If the transformer of an outdoor substation kiosk leaks, none of its 105 litres of oil (measured at 20 °C, growing by 0.00075 per kelvin) may reach the ground, so a catch basin is needed below it. It closes the well in the welded base frame, which measures 1100 mm between two cross members and 1800 mm between the side rails. Measured up from the underside of the frame, which stands on the plinth, these members end at 60 mm, where the rails that carry the transformer cross the well; the basin bears only the oil, at -45 to +40 °C outdoors, and 150 are needed a year.

The well fixes the plan, so only the depth is left to give the volume. At 58 mm deep in 2 mm sheet, and with the play given below, the inside would be 1.094 x 1.794 x 0.056 m = 109.9 litres. The 4.9 litres to spare would take up the swelling of the oil to about 82 °C; hotter oil would overfill it. That would hold only for a level tray: at 20 °C the oil would stand 2.5 mm below the rim, and a slope of 3 mm per metre along the tray would spill it. Even levelled to 1 mm per metre both ways, it would have room for the oil at 40 °C, but not at 85 °C, and under full load on a hot day the oil averages up to about 90 °C. I therefore make the tray 60 mm deep, down to the underside of the frame, which gives 1.094 x 1.794 x 0.058 m = 113.8 litres. I ask the frame's designer to have the frame set on shims at least 2 mm thick, level to 1 mm per metre both ways. At that slope the tray still holds 111.0 litres, enough for the oil up to 95 °C. The rim lies level with the top of the frame, under the rails, and the floor's edges stay 2 mm above the plinth. Under the oil the 2 mm sheet sags by about 4 mm, so its middle then rests on the plinth, which does no harm.

I laser cut it from DC01 and fold up all four sides. Floor and walls are then one piece, and only four corner seams, each 60 mm high, have to be welded oil-tight. Loose walls would need 5.8 m of tight seam round the floor. The upright sides stand along the frame members for welding, and the tray is painted with the frame. A tray exactly as large as the well would have no play to go in, so its outside measures 1098 x 1798 mm; the welds bridge the 1 mm on each side, and sealant closes it between them.

The part in CadQuery (millimetres):

```python
"""Oil tray. Y points up from the underside of its floor, which lies level with the underside of the frame; X and Z are centred on the well."""

import cadquery as cq

WIDTH = 1960
SKIN = 2
BASE_W = 80
CROSS_L = WIDTH - 2 * BASE_W
WELL_W, TRAY_DEEP = 1100, 60  # holds 113.8 litres when level
PLAY = 1  # between tray and well, on each side
SIDES = (-1, 1)


def trough(plane, width, depth, t, length):
    """A folded channel whose back lies on the first axis; the inside radius is one thickness."""
    x, r = width / 2, 2 * t
    return (
        cq.Workplane(plane)
        .moveTo(-x, depth)
        .lineTo(-x, r)
        .tangentArcPoint((r, -r))
        .lineTo(x - r, 0)
        .tangentArcPoint((r, r))
        .lineTo(x, depth)
        .lineTo(x - t, depth)
        .lineTo(x - t, r)
        .tangentArcPoint((-t, -t))
        .lineTo(-x + r, t)
        .tangentArcPoint((-t, t))
        .lineTo(-x + t, depth)
        .close()
        .extrude(length / 2, both=True)
    )


def tray(width, height, depth, t=SKIN):
    """A panel with its face on XZ and four flanges toward +Y, relieved at the corners."""
    bend, corner_gap = 2 * t, 0.3
    flange = depth - bend - t
    middle = (depth + bend + t) / 2
    side_flanges = (
        cq.Workplane("XY")
        .pushPoints([(s * (width - t) / 2, middle, 0) for s in SIDES])
        .box(t, flange, height - 2 * (t + corner_gap))
    )
    end_flanges = (
        cq.Workplane("XY")
        .pushPoints([(0, middle, s * (height - t) / 2) for s in SIDES])
        .box(width - 2 * (t + corner_gap), flange, t)
    )
    return (
        trough("XY", width, depth, t, height - 2 * bend)
        .union(trough("ZY", height, depth, t, width - 2 * bend))
        .union(side_flanges)
        .union(end_flanges)
    )


# The corners are welded tight; the beads that fill their reliefs are left off
result = tray(WELL_W - 2 * PLAY, CROSS_L - 2 * PLAY, TRAY_DEEP)
```
